This cover protects the electronics on a walking robot's back from sand and knocks, and two are needed a year. From the point midway between the middle legs (x forward, z up), it meets a lower cover at z = -4 and sits on four posts at x = -83 and 38, y = ±67, which are 12 mm across up to z = 26 and 8 mm up to 34, where 10 mm hexagon studs for the payload are screwed on. A 60 mm sensor on the y axis passes each side, from y = ±83.5 to ±97.5, cables inside rise to z = 43, and within y = ±55 the hinged front half tips back to about x = 154. At the rear, within easy reach, it carries a stop button (16 mm thread) that is struck with the palm, a switch and a charge socket (12 mm each) and two antenna sockets (6.35 mm).

Two covers a year don't pay for a mould, and the shape is a closed hood with bosses inside, so I print it in PETG and paint it. Flat facets with a 2 mm wall give stiffness without ribs.

The payload must not rest on plastic. Each post's neck passes through an 18 mm boss with an 8.5 mm hole. The boss stands on the post's shoulder at z = 26, and its inner half ends level with the neck at 34; on the outer half the sloping skin falls away to about 32 at the hole's edge. The stud therefore seats on the metal and only keeps the cover down. A 13.5 mm recess above it lets the stud out through the skin.

All controls share one sloping facet at the rear. There the wall is doubled to 4 mm over 82 × 24 mm, because a palm on the stop button would flex a 2 mm skin. The antennas stay off this facet: they stand 20 mm out and the button only 12 mm, so on either side of it, with 64 mm between them, they would meet a palm some 85 mm wide first. Their holes are in the flat top, at x = -105 and y = ±36, where the tips lie over 50 mm up the slope from the button and, measured square to the facet, 3 mm lower than its head. They reach up to z = 70, so a payload that runs back past x = -100 must clear them. Two 62 mm openings leave 1 mm round the leg sensors, so the cover never touches them and can't falsify their reading. But above z = 22 the skin leans in behind the sensors, and there each opening alone would leave a hole 43 mm wide and 11 mm deep through which sand falls in. So each has a half-round hood, 2 mm thick with the same 62 mm bore, from the skin out to y = ±90, which covers the first 6.5 mm of the sensor. The lower edge stops 0.1 mm above the seam.

CAD program (CadQuery, mm):

```python
"""Back shell."""

import math
import cadquery as cq

SENSOR_D = 60
SHEET = 2
TRAY_TOP = -26
FLANGE_SCREW_Y = 67
DECK_TOP = TRAY_TOP + SHEET
POSTS = [(x, v * FLANGE_SCREW_Y) for x in (-83, 38) for v in (-1, 1)]
POST_LENGTH = 50
POST_NECK = 8
SKIN, SEAM, SHELL_HOLE = 2, 0.2, SENSOR_D + 2
MAIN_SEAM, SHELL_SEAT = -4, 34
SENSOR_HOOD = 90  # how far out the hoods over the leg sensors reach
MAIN_LUMPS = [
    [(60, 48, 50), (-120, 46, 50), (114, 46, 36), (132, 59, 6), (112, 84, 22), (-95, 84, 22), (-160, 44, 22), (121, 96.5, -6), (-100, 96.5, -6),
     (121, 96.5, -42), (-90, 96.5, -42), (110, 64, -88), (-150, 60, -88), (-165, 70, -10), (-165, 70, -45), (-165, 52, -84), (140, 59, -30), (130, 59, -88)],
    [(38, 33, 63), (-30, 33, 63), (60, 44, 48), (-64, 44, 48), (60, 44, 30), (-64, 44, 30)],  # crown
    [(128, 58, 8), (150, 57, -7), (150, 57, -13), (100, 58, -13), (100, 58, 8)],  # brow
]
CHEEK = [(112, 84.5, 21), (154, 83, 0), (182, 76, -31), (165, 75, -87), (142, 77, -96), (135, 97.5, -61), (139, 97, -22), (121, 97, -6), (54, 96, -42), (77, 66, -84),
         (110, 62, 14), (148, 64, -2), (180, 66, -31), (164, 66, -87), (142, 66, -96), (60, 60, -42)]
PANEL_PARTS = {"Stop button": (0, 16, 1, 22, 12, 26), "Main switch": (-21, 12, 0.75, 14, 4, 20), "Charge socket": (21, 12, 1, 14, 6, 14)}  # y, thread, pitch, head across and high, depth
ANTENNA_X, ANTENNA_Y = -105, 36  # on the flat top, out of the way of a palm on the stop button
ANTENNA = (6.35, 0.7, 9, 7, 10)
PANEL_PAD = (82, 24, 4)


def both(half):
    return -half, half


def facets(corners):
    """The outward normal and the corners, in order, of each facet of the convex hull."""
    points = [cq.Vector(*c) for c in corners]
    found = {}
    for i, a in enumerate(points):
        for j, b in enumerate(points[:i]):
            for c in points[:j]:
                normal = (b - a).cross(c - a)
                if normal.Length == 0:
                    continue
                for out in (normal, normal * -1):
                    heights = [out.dot(p) for p in points]
                    if max(heights) == heights[i]:
                        found[tuple(k for k, h in enumerate(heights) if h == heights[i])] = out.normalized()

    result = []
    for on, out in found.items():
        ring = [points[k] for k in on]
        middle = sum(ring, cq.Vector(0, 0, 0)) * (1 / len(ring))
        u = ring[0] - middle
        v = out.cross(u)
        ring.sort(key=lambda p: math.atan2((p - middle).dot(v), (p - middle).dot(u)))
        result.append((out, ring))
    return result


def lump(corners, wall=0.0):
    """A faceted solid through its corners, or the room that lies a wall's thickness inside it."""
    sides = facets(corners)
    faces = [cq.Face.makeFromWires(cq.Wire.makePolygon(ring, close=True)) for _, ring in sides]
    solid = cq.Workplane(obj=cq.Solid.makeSolid(cq.Shell.makeShell(faces)))
    for out, ring in sides if wall else []:
        plane = cq.Plane(origin=ring[0] - out * wall, normal=out)
        solid = solid.cut(cq.Workplane(plane).rect(1000, 1000).extrude(1000))
    return solid


def two_sided(corners):
    return corners + flipped(corners)


def flipped(corners):
    return [(x, -y, z) for x, y, z in corners]


def skin(wall=0.0):
    first, *others = [two_sided(c) for c in MAIN_LUMPS] + [CHEEK, flipped(CHEEK)]
    whole = lump(first, wall)
    for corners in others:
        whole = whole.union(lump(corners, wall))
    return whole


def post_cylinders(d, bottom, top):
    return cq.Workplane("XY", origin=(0, 0, bottom)).pushPoints(POSTS).circle(d / 2).extrude(top - bottom)


# the hood cylinder becomes the two hoods when the room and the openings are cut
shell = (
    skin()
    .union(cq.Workplane("XZ").circle(SHELL_HOLE / 2 + SKIN).extrude(SENSOR_HOOD, both=True))
    .cut(skin(SKIN))
    .intersect(cq.Workplane("XY", origin=(0, 0, MAIN_SEAM + SEAM / 2)).rect(1200, 400).extrude(200))
    .cut(cq.Workplane("XZ").circle(SHELL_HOLE / 2).extrude(110, both=True))
)

# Screw bosses that grow from the posts out to the skin, counterbored down to the seat
boss_bottom = DECK_TOP + POST_LENGTH
boss_top = boss_bottom + 30
shell = (
    shell.union(post_cylinders(18, boss_bottom, boss_top).intersect(skin(SKIN / 2)))
    .cut(post_cylinders(POST_NECK + 0.5, boss_bottom, boss_top))
    .cut(post_cylinders(13.5, SHELL_SEAT, boss_top))
)

# The panel on the facet behind the hump
(x0, _, z0), (x1, _, z1) = MAIN_LUMPS[0][1], MAIN_LUMPS[0][6]
rear_panel = cq.Plane(
    origin=((x0 + 2 * x1) / 3, 0, (z0 + 2 * z1) / 3),
    xDir=(0, 1, 0),
    normal=(z1 - z0, 0, x0 - x1),
)
shell = shell.union(
    cq.Workplane(rear_panel).workplane(offset=-SKIN / 2).rect(*PANEL_PAD[:2]).extrude(-(PANEL_PAD[2] - SKIN / 2))
)
for y, d, *_ in PANEL_PARTS.values():
    shell = shell.cut(cq.Workplane(rear_panel).center(y, 0).circle((d + 0.3) / 2).extrude(-(PANEL_PAD[2] + 1)))

shell = shell.cut(
    cq.Workplane("XY", origin=(0, 0, MAIN_LUMPS[0][0][2]))
    .pushPoints([(ANTENNA_X, y) for y in both(ANTENNA_Y)])
    .circle((ANTENNA[0] + 0.3) / 2)
    .extrude(-(SKIN + 1))
)

result = shell
```
